When a free-standing pet gate, 600 mm high and weighing about 50 N, is pulled out straight, two crosswise supports keep it from falling over. Each belongs on a panel's bottom rail, which lies on the floor, is 20 mm wide and 25 mm high with 2 mm rounded edges, and can swell by 0.2 mm in damp weather. From the rail's middle it should reach at least 140 mm to either side, but no more than 170 mm, since people walk past. Owners fit it and take it off by hand, without tools, passing it through the 57 mm gaps between the slats above the rail. At the point of tipping one end carries 25 N, which twists the rail in its seat with 3.6 N·m. It should match white painted woodwork. The yearly quantity is 40,000.

A notch that drops over the rail needs no fastener and lifts off again. The foot is spruce, routed from 20 mm board with the grain lengthwise, edges rounded 2 mm from both faces, and painted white. At 20 mm thick it passes the slats easily.

The notch is 20.6 mm wide. Paint on foot and rail, four films of 0.04 mm, leaves 0.44 mm, and a swollen rail still leaves about 0.2 mm. It is 26 mm high, so the foot stands on the floor and not on the rail. The cheeks reach down to 3 mm above the floor, with 16.7 mm of straight face, which limits the lean to about 1.5 degrees.

The foot is 300 mm long. Its underside is arched, so it stands on two end pads and does not rock on an uneven floor.

The top rises to 80 mm over the notch, which leaves 54 mm of wood. The twist presses on the cheeks with 216 N, and 47 mm of lever makes that about 1.3 MPa there, with the direct pull included. Towards the ends it falls to 27 mm.

The part in CadQuery (millimetres):

```python
"""Foot."""

import cadquery as cq

THICK = 20
FRAME_W, EDGE_R = 25, 2  # the rail's height, and the edge radius of rail and foot
FOOT_L = 300
FOOT_H = 80
ARCH_H = 10
NOTCH_W, NOTCH_H, NOTCH_R = THICK + 0.6, FRAME_W + 1, 3.5  # still a slip fit when painted and swollen
NOTCH_MOUTH = 3  # above the floor: the cheeks reach nearly down the whole rail
FOOT_HALF = [  # half the outline from crown to notch: along, up, radius
    (25, FOOT_H, 50), (55, 65, 50), (92, 59, 35), (122, 36, 40), (FOOT_L / 2, 27, 15), (FOOT_L / 2, 0, 3),
    (112, 0, 80), (72, ARCH_H, 80), (NOTCH_W / 2, NOTCH_MOUTH, 2.5), (NOTCH_W / 2, NOTCH_H, NOTCH_R)]
FOOT_OUTLINE = [(-x, y, r) for x, y, r in FOOT_HALF] + FOOT_HALF[::-1]


def rounded_outline(corners):
    outline = cq.Sketch().polygon([(x, y) for x, y, _ in corners + corners[:1]])
    for x, y, radius in corners:
        if radius:
            outline = outline.reset().vertices(cq.selectors.NearestToPointSelector((x, y, 0))).fillet(radius)
    return outline.reset()


result = (
    cq.Workplane("XY")
    .workplane(offset=-THICK / 2)
    .placeSketch(rounded_outline(FOOT_OUTLINE))
    .extrude(THICK)
    .faces("|Z")
    .edges()
    .fillet(EDGE_R)
)
```
